A small two-wheeled robot rests on its wheels and a rear skid. This part catches its nose when it brakes or is pressed down, 35 mm ahead of the wheel axis. In normal running it must clear the flat floor by about half a millimetre, so that it never takes weight off the wheels. It sits under a 1.9 mm plate whose underside is 8.1 mm above the floor. Two M2 screws, 9 mm apart across the robot, pass up through it and the plate into a sensor with threads 5 mm deep. A hand on the robot can load it with 55 N while it slides. Twenty a year are needed.

It has to slide on the floor under load without scratching it, so I turn it from acetal, which needs no lubricant.

The height is 7.5 mm, which leaves 0.6 mm to the floor. At 35 mm from the axle the robot nods by about 1° before it lands. The underside is a shallow dome on a 22 mm disc with a 3 mm rim, so that no edge digs in when the robot tips.

The screw heads must never touch the floor. They sit in 4.4 mm counterbores, 4.1 mm from the plate. A 1.6 mm head then ends at 5.7 mm, while the dome is still 6.0 mm high at the counterbore's outer edge. An M2 x 10 screw passes 4.1 mm of glide and 1.9 mm of plate, and gets 4 mm of the sensor's 5 mm thread.

CAD program (build123d, mm):

```python
"""Front glide, drawn upside down: z = 0 is the face against the plate, and the dome points to +z, toward the floor."""

from build123d import *

PLATE = 1.9
M2_CLEAR = 2.4
FLOOR_Z = 10
GLIDE_D = 22
GLIDE_RIM = 3
GLIDE_GAP = 0.6
REAR_GLIDE = FLOOR_Z - PLATE  # the robot rests on it
FRONT_GLIDE = REAR_GLIDE - GLIDE_GAP  # short of the floor, so that the wheels never lift
GLIDE_SCREW_X, GLIDE_SEAT, M2_BORE = 4.5, 4.1, 4.4
height = FRONT_GLIDE

with BuildPart() as dome:
    with BuildSketch(Plane.XZ):
        with BuildLine():
            Polyline((0, height), (0, 0), (GLIDE_D / 2, 0), (GLIDE_D / 2, GLIDE_RIM))
            TangentArc((0, height), (GLIDE_D / 2, GLIDE_RIM), tangent=(1, 0))
        make_face()
    revolve(axis=Axis.Z)
    with Locations((GLIDE_SCREW_X, 0, height), (-GLIDE_SCREW_X, 0, height)):
        CounterBoreHole(M2_CLEAR / 2, M2_BORE / 2, height - GLIDE_SEAT)

result = dome.part
```
